On top of a robot's turning column, grease must stay in the gear room while a cable trunk comes up through a fixed 60 mm tube. The piece wanted closes the gap: it turns with the column, ±155° at 110°/s, and holds a 60 × 72 × 8 lip seal that runs on the tube. Heights count from the column's top face. There the column has a 78 mm bore with a groove for an O-ring of 2 mm cord, centred 3.5 mm down, and three M5 threads 60° apart on a 92 mm circle, all on one side because a cheek covers the other. The tube ends 4.5 mm above the face; over its last 5.5 mm it tapers to 56 mm, to open the seal's lip. A slit rubber grommet, 68 mm across and 5 thick, must sit above it round the trunk. Two of the screws also hold a cable bracket. 800 are needed a year.

Everything that matters here is concentric, so the cap is turned from 6061; only the three screw holes are drilled. The loads are small: a bracket and the drag of a slow seal.

A spigot 7 mm deep fits the 78 mm bore and passes the O-ring, with a slightly smaller lead at its end so that the ring isn't cut. The seal presses into a 72 mm bore from below, which leaves a 3 mm wall. Above it a 4 mm web stops the seal, whose lip faces down to the grease and so runs on the full 60 mm, below the tube's taper. The web's hole is 62 mm, 2 mm clear of the taper all round.

A 68 mm recess on top takes the grommet flush with the upper face, 11 mm above the column. The flange is 104 mm across, enough for the screws on their 92 mm circle, and its flat top is the seat for the bracket.

The part in CadQuery (millimetres):

```python
"""Seal cap."""

import cadquery as cq

CLEAR = {3: 3.4, 4: 4.5, 5: 5.5, 6: 6.6, 8: 9, 10: 11, 12: 13.5}
PLAY = 0.05
SEAL1 = (60, 72, 8)
CAP_D, CAP_HIGH, CAP_PCD, CAP_PILOT, CAP_SPIGOT = 104, 11, 92, 78, 7
GROMMET_D, GROMMET_LENGTH = 68, 5

CAP_R, CAP_WEB = (CAP_PILOT - PLAY) / 2, (SEAL1[2] + 1 - CAP_SPIGOT, CAP_HIGH - GROMMET_LENGTH)  # the lip seal lies under the web, the grommet on it
CAP_SECTION = [
    (SEAL1[1] / 2, 0.6 - CAP_SPIGOT),
    (SEAL1[1] / 2 + 0.6, -CAP_SPIGOT),
    (CAP_R - 0.6, -CAP_SPIGOT),
    (CAP_R, 1.6 - CAP_SPIGOT),
    (CAP_R, 0),
    (CAP_D / 2, 0),
    (CAP_D / 2, CAP_HIGH - 1),
    (CAP_D / 2 - 1, CAP_HIGH),
    (GROMMET_D / 2 + 0.5, CAP_HIGH),
    (GROMMET_D / 2, CAP_HIGH - 0.5),
    (GROMMET_D / 2, CAP_WEB[1]),
    (SEAL1[0] / 2 + 1, CAP_WEB[1]),
    (SEAL1[0] / 2 + 1, CAP_WEB[0]),
    (SEAL1[1] / 2, CAP_WEB[0]),
]

result = (
    cq.Workplane("XZ")
    .polyline(CAP_SECTION)
    .close()
    .revolve(360, (0, 0), (0, 1))
    .copyWorkplane(cq.Workplane("XY", origin=(0, 0, CAP_HIGH)))
    .polarArray(CAP_PCD / 2, -90, 120, 3)  # on the side that the cheek leaves open
    .hole(CLEAR[5])
)
```
